- Job: one of seven equal blocks that form a limb of a 50 Hz, three-phase reactor core. It carries alternating flux vertically through the coil.
- Flux: 6.5 mWb peak at the highest working current. Keep to 1.5 T. Harmonics at 250 and 350 Hz ride on it.
- Column: the seven blocks stand between yokes 185 mm apart, with six 1.8 mm spacers between them and a 0.3 mm shim at each end.
- Sides: flat frame plates bear on the front and rear, 75 mm apart. The tube round the limb is 61 mm wide inside.
- Load: the field presses the blocks together 100 times a second, with 1.7 kN at rated current and about 7 kN in a fault.
- Temperature: up to 180 °C.
- Number: 12,600 a year.

Seven blocks share 185 − 6 × 1.8 − 2 × 0.3 = 173.6 mm, so each is 24.8 mm high. The plates set the depth at 75 mm. A width of 60 mm leaves 0.5 mm each side in the tube and gives 4,500 mm². About 97% of that is steel and the rest coating and bond, so 6.5 mWb makes 1.49 T.

A solid block would heat up from eddy currents. I stack 0.5 mm sheets of M400-50A from front to back, about 145 to a block, so that the flux runs along the sheets.

Each sheet is a plain rectangle sheared from 60 mm strip, which needs no blanking die and leaves almost no scrap. The burrs all face one way so that the sheets lie close. The stack is bonded, because a weld or a rivet could join sheets into a loop round the flux. Even 7 kN is only 1.6 MPa on the end faces.

CAD program (CadQuery, mm):

```python
"""Limb block."""

import cadquery as cq

HEIGHT = 315
LIMB = 60  # width of a limb and height of a yoke
STACK = 75
CORE_LIFT = 10  # air under the lower yoke
GAP = 1.8
GAPS = 6  # to a limb, spread evenly over the foil's width, so that their field doesn't crowd its edges
SHIM_T = 0.3  # at each end of a limb; the upper one is picked from 0.05 to 0.8 to level it and trim the inductance
WINDOW_Z = CORE_LIFT + LIMB
WINDOW_TOP = HEIGHT - LIMB
BLOCKS = GAPS + 1
BLOCK_H = (WINDOW_TOP - WINDOW_Z - GAPS * GAP - 2 * SHIM_T) / BLOCKS

result = cq.Workplane("XY").box(LIMB, STACK, BLOCK_H, centered=(True, True, False))
```
